Cools a rail-mounted relay and carries its rail foot. Datum: centre of the front seat; Y up, depth rearward.

- Heat: 33 W over a 19.6 x 60 mm base plate. Still air at 40 °C; seat at 110 °C or less.
- Base plate: two M4 screws at Y ±23.8, reaching 5.8 mm in.
- Rail foot and latch: sheet 1.2 mm thick, lying 67 mm behind the seat and slid in from below. Ears 18.2 wide; the bodies behind them 14.4 wide.
- Foot screws: two M3 at X ±4.9, Y +30, reaching 4.8 mm in.
- Latch spring: 3.9 mm across, upright, 62 mm behind the seat. An M5 x 6 set screw closes its lower end. A latch finger 2.2 wide reaches it from the rear and moves 3 mm.
- Earth: ring lug under an M5 screw, on top.
- Room: 22.5 wide, 100 high, 78 deep.
- 50,000 a year.

The seat may rise 70 K on 33 W, so I need 2.1 K/W or better from a slice 22.5 mm wide. Surface has to come from depth: 70 mm deep and 100 high, with two upright channels of 7.5 x 55. I estimate about 2.05 K/W, to be tested. That puts the seat at 108 °C. A sink 90 mm high would come to 2.2 K/W and 113 °C, 3 K too hot. The extra 10 mm is on top, where it moves only the earth screw, so the sink reaches from 45 mm below the datum to 55 mm above it and takes up the full height of the room.

All of this is one section, so it is extruded in 6063 and sawn. The rear groove, 18.6 wide and 1.5 high, takes the 1.2 mm ears; its lips stand 16.4 apart and let the bodies through.

A round port runs the full height. Its 4.2 mm bore clears the spring and is also the tapping size for M5, so set screw and earth screw need no drilling. A 2.6 mm neck lets the finger in.

The front wall is 7 mm thick for the M4 threads, and the wall at the M3 screws is 5 mm. The seat is faced for good contact. Anodising insulates, so the 10 mm earth face and the threads are masked.

CAD program (FreeCAD, mm):

```python
"""Heat sink. The origin is the brief's datum, but here Z is up and Y runs rearward."""

import math

import FreeCAD as App
import Part
from FreeCAD import Vector

WIDTH, MOUNT_PITCH = 22.5, 47.6  # the standard solid state relay's two M4 fixing holes
M3, M4, M5, M4_PITCH = 3, 4, 5, 0.7
MOUNTS = [(0, -MOUNT_PITCH / 2), (0, MOUNT_PITCH / 2)]
SINK_H, SINK_D = 100, 70
WEB, CHANNEL_W, CHANNEL_FRONT, CHANNEL_REAR = 3, 7.5, 7, 62
GROOVE_W, GROOVE_FLOOR, GROOVE_GAP, LIP_GAP = 18.6, 67, 1.5, 16.4
PORT_Y, PORT_D, PORT_BOSS, PORT_NECK, PORT_MOUTH, PORT_FLARE = 62, 4.2, 8, 2.6, 6.2, 2.5
EARTH_D, EARTH_DEPTH = 10, 0.3
PORT_THREAD, MOUNT_THREAD, MOUNT_DRILLED = 10, 7, 8.1
FOOT_SCREWS = [(-4.9, 30), (4.9, 30)]

BOTTOM = -45  # set by the latch and its spring; the sink stands 10 higher above the datum than below it
TOP = BOTTOM + SINK_H


def prism(edges):
    """Closed profile at the bottom end, extruded over the full height."""
    return Part.Face(Part.Wire(edges)).extrude(Vector(0, 0, SINK_H))


def channel(x):
    """Round-ended air channel centred on x."""
    r = CHANNEL_W / 2
    front, rear = CHANNEL_FRONT + r, CHANNEL_REAR - r
    a, b = Vector(x - r, front, BOTTOM), Vector(x + r, front, BOTTOM)
    c, d = Vector(x + r, rear, BOTTOM), Vector(x - r, rear, BOTTOM)
    return prism([
        Part.Arc(a, Vector(x, CHANNEL_FRONT, BOTTOM), b).toShape(),
        Part.LineSegment(b, c).toShape(),
        Part.Arc(c, Vector(x, CHANNEL_REAR, BOTTOM), d).toShape(),
        Part.LineSegment(d, a).toShape(),
    ])


def port_bore(diameter, depth, z):
    """Bore on the screw port's axis, from z upwards, with its seam in the open neck."""
    base = Vector(0, PORT_Y, z)
    return Part.makeCylinder(diameter / 2, depth, base).rotated(base, Vector(0, 0, 1), 90)


def sink_extrusion():
    """Two air channels, the clip's groove, and a screw port for the earth screw and the latch spring."""
    body = Part.makeBox(WIDTH, SINK_D, SINK_H, Vector(-WIDTH / 2, 0, BOTTOM))
    for side in (-1, 1):
        body = body.cut(channel(side * (WEB + CHANNEL_W) / 2))
    boss = Part.makeCylinder(PORT_BOSS / 2, SINK_H, Vector(0, PORT_Y, BOTTOM))
    body = body.fuse(boss).removeSplitter()

    lip = GROOVE_FLOOR + GROOVE_GAP
    neck_y = PORT_Y + math.sqrt((PORT_D / 2) ** 2 - (PORT_NECK / 2) ** 2)  # where the neck meets the port
    half = [(PORT_NECK / 2, neck_y), (PORT_NECK / 2, GROOVE_FLOOR - PORT_FLARE), (PORT_MOUTH / 2, GROOVE_FLOOR),
            (GROOVE_W / 2, GROOVE_FLOOR), (GROOVE_W / 2, lip), (LIP_GAP / 2, lip), (LIP_GAP / 2, SINK_D)]
    points = [Vector(x, y, BOTTOM) for x, y in half + [(-x, y) for x, y in reversed(half)]]
    port = Part.Arc(points[-1], Vector(0, PORT_Y - PORT_D / 2, BOTTOM), points[0]).toShape()
    return body.cut(prism(Part.makePolygon(points).Edges + [port]))


sink = sink_extrusion()
for z in (TOP - PORT_THREAD, BOTTOM):
    sink = sink.cut(port_bore(M5, PORT_THREAD, z))
# Bare spot face for the fitter's M5 earth lug
sink = sink.cut(port_bore(EARTH_D, EARTH_DEPTH, TOP - EARTH_DEPTH))
# Tapped holes for the relay and the rail foot
for x, z in MOUNTS:
    sink = sink.cut(Part.makeCylinder(M4 / 2, MOUNT_THREAD, Vector(x, 0, z), Vector(0, 1, 0)))
    sink = sink.cut(Part.makeCylinder((M4 - M4_PITCH) / 2, MOUNT_DRILLED, Vector(x, 0, z), Vector(0, 1, 0)))
for x, z in FOOT_SCREWS:
    sink = sink.cut(Part.makeCylinder(M3 / 2, GROOVE_FLOOR - CHANNEL_REAR + CHANNEL_W / 2,
                                      Vector(x, GROOVE_FLOOR, z), Vector(0, -1, 0)))

result = sink.removeSplitter()
Part.show(result)
```
